The tyre of an indoor robot's drive wheel must be 130 mm across and at most 40 mm wide, bear 300 N with 240 N sideways, pass on 9 N m, and scrub little when the robot turns on the spot on smooth, sometimes wet floors. It sits on a steel ring 98 mm across and 29 mm long with a groove in the middle, 9 mm wide and 89 mm at its floor; at each end a turning cover, 102 mm across, occupies the space from 12.3 to 17.5 mm off the wheel's middle and must be removable. Make 10,000 a year; the tyre need not come off the ring.

Since it never comes off, the tyre is natural rubber vulcanised straight onto the primed ring. At the ring's surface 9 N m is 184 N, spread over some 4,700 mm² of bonded land: 0.04 MPa. Rubber also fills the groove and locks the tyre against side force.

The bond stops 12.1 mm from the middle, and beyond that the bore opens to 102.4 mm. That leaves 0.2 mm round each cover, which can be lifted out freely.

The tyre is 35 mm wide. Its crown has a 32 mm radius, so the floor touches mainly the middle and turning on the spot scrubs a narrow patch. Shoulders are rounded by 2.5 mm for sills.

Twelve repeats of slanting grooves, 1.5 mm wide and 1.1 mm deep, lead water out to the sides. Their flanks have 23° of draft, so the mould's tread segments pull out cleanly. Fine ribs 0.25 mm deep fill the diamonds between them.

The model, in build123d:

```python
"""Tyre. Vulcanised onto the rotor ring, whose two ends stay bare for the covers' lips."""

from math import cos, radians, sin, sqrt, tan
from build123d import *

TYRE_D, TYRE_W = 130, 35
CROWN_R, SHOULDER_R = 32, 2.5
WALL_FLAT_D, SHOULDER_W = 108, 34  # the side walls lean in from this diameter to the shoulders
TREAD_REPEATS, GROOVE_W = 12, 1.5
GROOVE_DEPTH, GROOVE_DRAFT = 1.1, 23
LONG_GROOVE = ((-18.5, -12.4), (-9.5, 0), (0, 8.6), (9.5, 15.2), (18.5, 20))
SHORT_GROOVE = ((-6.8, -11.7), (0, -6), (9.5, 0), (18.5, 3.8))
SIPE_STEP, SIPE_DEPTH = 0.8, 0.25  # the fine ribbing of the centre diamonds: degrees, mm
SEAM_W, SEAM_H = 0.5, 0.1  # the seam round the crown
BEAD_GAP = 0.2  # between tyre and cover flange
RING_OD = 98
RING_ID = 82
RING_L = 29
WAIST_D, WAIST_W = 89, 9  # the groove round the ring's middle, which the tyre fills
FLANGE_D = 102
LIP_L = 2.2
FLANGE_Z = RING_L / 2
LIP_Z = FLANGE_Z - LIP_L


def slope(degrees):
    return tan(radians(degrees))


def polar(r, degrees, z=0):
    return Vector(r * cos(radians(degrees)), r * sin(radians(degrees)), z)


def corners(sketch, *points):
    """The sketch's vertices that lie at these points."""
    return [sketch.vertices().sort_by_distance(Vector(*p))[0] for p in points]


def crown(z, depth=0):
    """Radius of the tread at z, or of a surface so deep under it."""
    return TYRE_D / 2 - CROWN_R + sqrt((CROWN_R - depth) ** 2 - z * z)


def tread_groove(points):
    """A V along the crown, through points (mm across the tread, degrees round it)."""
    line, above, stations = Spline(*points), 0.6, 10
    half = GROOVE_W / 2 + above * slope(GROOVE_DRAFT)

    def on_crown(t):
        z, degrees, _ = line @ t
        return polar(crown(z), degrees, z)

    with BuildPart() as groove:
        for t in (k / stations for k in range(stations + 1)):
            ahead = on_crown(min(t + 0.001, 1)) - on_crown(max(t - 0.001, 0))
            outward = on_crown(t) - polar(TYRE_D / 2 - CROWN_R, (line @ t).Y)
            with BuildSketch(Plane(on_crown(t), x_dir=outward.cross(ahead), z_dir=ahead)):
                Polygon((-half, above), (0, -GROOVE_W / 2 / slope(GROOVE_DRAFT)), (half, above), align=None)
        loft()
    return groove.part


def tread_repeat():
    """What the mould's ribs take out of one repeat: two long grooves, two short ones, and the ribbing of the diamond between them."""
    grooves = [tread_groove([(side * z, degrees) for z, degrees in points]) for points in (LONG_GROOVE, SHORT_GROOVE) for side in (1, -1)]
    first, (wide, widest), last, edge = SHORT_GROOVE[1][1], SHORT_GROOVE[2], LONG_GROOVE[2][1], TYRE_W / 2 + 3
    with BuildPart() as ribs:
        add(grooves)
        with BuildSketch(Plane.XZ.rotated((0, 0, 180))):  # the grooves' floor
            with BuildLine():
                floor = [(crown(edge * k / 5, GROOVE_DEPTH), edge * k / 5) for k in range(-5, 6)]
                Spline(*floor)
                Polyline(floor[-1], (RING_ID / 2, edge), (RING_ID / 2, -edge), floor[0])
            make_face()
        revolve(axis=Axis.Z, mode=Mode.SUBTRACT)
    over = SEAM_H + 0.05
    with BuildPart() as sipes:
        for k in range(2, int((last - first) / SIPE_STEP)):
            degrees = first + k * SIPE_STEP
            half = (wide * min((degrees - first) / (widest - first), (last - degrees) / (last - widest)) + 0.1) / CROWN_R / radians(1)
            centre = Axis(polar(TYRE_D / 2 - CROWN_R, degrees), polar(1, degrees + 90))
            with BuildSketch(Plane(Location(centre.position) * Rot(0, 0, degrees) * Rot(0, -half, 0))):
                Polygon((CROWN_R - SIPE_DEPTH, 0), (CROWN_R + over, -SIPE_DEPTH - over), (CROWN_R + over, SIPE_DEPTH + over), align=None)
            revolve(axis=centre, revolution_arc=2 * half)
    return ribs.part + sipes.part


repeat = tread_repeat()
bead, edge, shoulder = FLANGE_D / 2 + BEAD_GAP, LIP_Z - BEAD_GAP, (crown(SHOULDER_W / 2), SHOULDER_W / 2)
seam = (crown(SEAM_W / 2), SEAM_W / 2)
with BuildPart() as tyre:
    with BuildSketch(Plane.XZ.rotated((0, 0, 12))) as section:
        with BuildLine():
            Polyline((WAIST_D / 2, 0), (WAIST_D / 2, WAIST_W / 2), (RING_OD / 2, WAIST_W / 2), (RING_OD / 2, edge), (bead, edge),
                     (bead, TYRE_W / 2), (WALL_FLAT_D / 2, TYRE_W / 2), shoulder)
            ThreePointArc(shoulder, (crown(SHOULDER_W / 4), SHOULDER_W / 4), seam)
            Line(seam, (TYRE_D / 2 + SEAM_H, 0))
            mirror(about=Plane.XZ)
        make_face()
        fillet(corners(section, shoulder, (shoulder[0], -shoulder[1])), SHOULDER_R)
        fillet(corners(section, (bead, TYRE_W / 2), (bead, -TYRE_W / 2)), 0.6)
    revolve(axis=Axis.Z)
    with PolarLocations(0, TREAD_REPEATS):
        add(repeat, mode=Mode.SUBTRACT)

result = tyre.part
```
